A robot arm turns a little more than once round on its base, so its end stop is a rocker that tips from one buffer to the other. This pin is the rocker's pivot.

Measured inward from the outer face of the outer lug, along the pin's level axis:
- outer lug of the cast iron base: 0 to 38 mm
- rocker, 30 mm thick: 40 to 70 mm
- inner wall of the base: 72 to 105 mm
- all three are reamed 25 H7 and lie in line

Requirements:
- The rocker tips freely through 44°; the pin itself stays put.
- In an overrun at full speed the rocker presses across the pin with about 220 kN. This is rare.
- The pin can only be reached and fitted from the outer side.
- Oily, dusty surroundings under a cover.
- 1,500 a year.

The pin has to be tight in one place and free in two, and it goes in from one side. So it is a plain 100 mm bar with two diameters: 35.92 mm over the first 64 mm, which slides through the outer lug, the rocker and into the inner wall, and 36.04 mm over the last 36 mm, which presses into the outer lug. No screw or clip is needed. A 1 mm taper between the two leads the press fit in, and both ends have 0.5 mm chamfers.

Two sections share the blow: 220,000 / (2 × 1,013 mm²) = 109 MPa in shear. Bending is not in that sum, and it decides both size and steel. Held at the middles of its two seats, 67 mm apart, and loaded over the rocker's 30 mm, the pin takes 220,000 × (67 / 4 − 30 / 8) = 2,860,000 N mm. A pin for 25 mm bores has a section modulus of 1,519 mm³. That makes about 1,880 MPa, and 42CrMo4 yields at about 750 MPa even when quenched and tempered. So the pin is drawn for 36 mm bores, and turned from 42CrMo4 bar that is bought quenched and tempered: 2,860,000 / 4,550 = 629 MPa.

The designers of the base and the rocker are asked to ream all three bores 36 H7 instead of 25 H7; until they do, the pin doesn't fit. That leaves 16 mm of rocker below its bore, and 20 mm of iron above the one in the outer lug. The first overrun test is still to be run, with this pin.

It is turned in one chucking, parted off, faced and oiled.

CAD program (OpenSCAD, mm):

```openscad
// Rocker pin. z runs outward from its inner end; its outer end, at z = 100, sits 1 mm inside the outer face of the outer lug.

$fn = 96;

LEAD_IN = 0.5;
TIGHT = 0.02;
EASY = -0.04;
STEP_RISE = 1;  // length of the cone between the two fits

ROCKER_BORE = 36;  // in base and rocker too; a pin for 25 would bend
ROCKER_PIN = [0, ROCKER_BORE + 2 * EASY, 64, ROCKER_BORE + 2 * TIGHT, 100];

// A turned body along z: [z, d, z, d, z], with a lead-in on each end.
module stepped(outside) {
    bottom = outside[0];
    r_inner = outside[1] / 2;
    step = outside[2];
    r_outer = outside[3] / 2;
    top = outside[4];

    rotate_extrude()
        polygon([
            [0, bottom],
            [r_inner - LEAD_IN, bottom],
            [r_inner, bottom + LEAD_IN],
            [r_inner, step],
            [r_outer, step + STEP_RISE],
            [r_outer, top - LEAD_IN],
            [r_outer - LEAD_IN, top],
            [0, top]
        ]);
}

stepped(ROCKER_PIN);
```
